A wire ring lies in the neck groove of a swing-top glass jar. It is open at the rear, where its two ends stand out side by side as legs and carry the lid's hinge. Left alone, the legs spring apart and the ring can leave its groove. A part is needed that ties them together.

- Legs: 2.5 mm round wire. At 51.3 mm from the jar's axis, where the part sits, they measure 34.0 mm across their outsides.
- From there each leg splays outward by 4 degrees, to 34.7 mm across, and then turns inward. The part goes on over these ends, with the legs pinched by hand.
- Glass: the neck's collar, 50.5 mm in radius, lies directly in front.
- Load: each leg presses outward with about 10 N when the jar is shut.
- Hot water, brine and vinegar.
- Yearly need: 500,000.

The load is small and the room beside the glass is tight, so an oblong link of 1.5 mm stainless spring wire is enough. It is bent on a wire former and needs no weld.

The inside length is 33.7 mm against 34.0 mm over the legs, so each leg is drawn in by 0.15 mm and the link never rattles. Because the legs widen behind it, it stays close to the collar. To fit it, each leg is pinched by about 0.5 mm.

The ends are half rounds of 1.75 mm inside radius, which leaves 1 mm of height round the 2.5 mm legs. The wire's ends meet in the middle of the lower side with a 1.2 mm gap, too narrow for a leg to escape. The upper side then carries everything, bending and pull: 10 N × 2.5 mm / 0.33 mm³ + 10 N / 1.77 mm² ≈ 81 MPa, far below the wire's 1,300 MPa.

The part in OpenSCAD (millimetres):

```openscad
// Keeper, drawn about its own middle, with Z up: the jar's axis lies 51.3 mm away toward -X.

$fn = 96;

WIRE = 2.5;
BEND_R = 3;
END_CHAMFER = 0.3;
NECK_RING_R = 48;
WAIST_Y = 15.5;
HINGE_SPLAY = 4;
KEEPER_WIRE = 1.5;
KEEPER_X = 51.3;
KEEPER_R = 2.5;
KEEPER_GAP = 1.2;     // butt gap
KEEPER_PINCH = 0.15;  // how far it draws each leg in against the ring's spring

eps = 0.01;

// A point on the neck ring's splayed rear leg.
function hinge_leg(x, z = 0) =
    let (waist_x = sqrt(pow(NECK_RING_R + BEND_R, 2) - pow(WAIST_Y + BEND_R, 2)))
    [x, WAIST_Y + BEND_R - BEND_R / cos(HINGE_SPLAY) + (x - waist_x) * tan(HINGE_SPLAY), z];

end_y = hinge_leg(KEEPER_X).y + (WIRE + KEEPER_WIRE) / 2 - KEEPER_PINCH - KEEPER_R;
diameter = KEEPER_WIRE;

// A straight wire along Z, chamfered at its foot.
module chamfered_wire(length) {
    r = diameter / 2;
    rotate_extrude()
        polygon([
            [0, 0],
            [r - END_CHAMFER, 0],
            [r, END_CHAMFER],
            [r, length],
            [0, length]
        ]);
}

// The half-turn at the +Y end.
module bend() {
    translate([0, end_y, 0])
        rotate([90, 0, 90])
            rotate([0, 0, -90])
                rotate_extrude(angle = 180)
                    translate([KEEPER_R, 0])
                        circle(d = diameter);
}

module keeper() {
    translate([0, -end_y - eps, KEEPER_R])
        rotate([-90, 0, 0])
            cylinder(h = 2 * (end_y + eps), d = diameter);

    for (side = [0, 1])
        mirror([0, side, 0]) {
            bend();
            translate([0, KEEPER_GAP / 2, -KEEPER_R])
                rotate([-90, 0, 0])
                    chamfered_wire(end_y - KEEPER_GAP / 2 + eps);
        }
}

keeper();
```
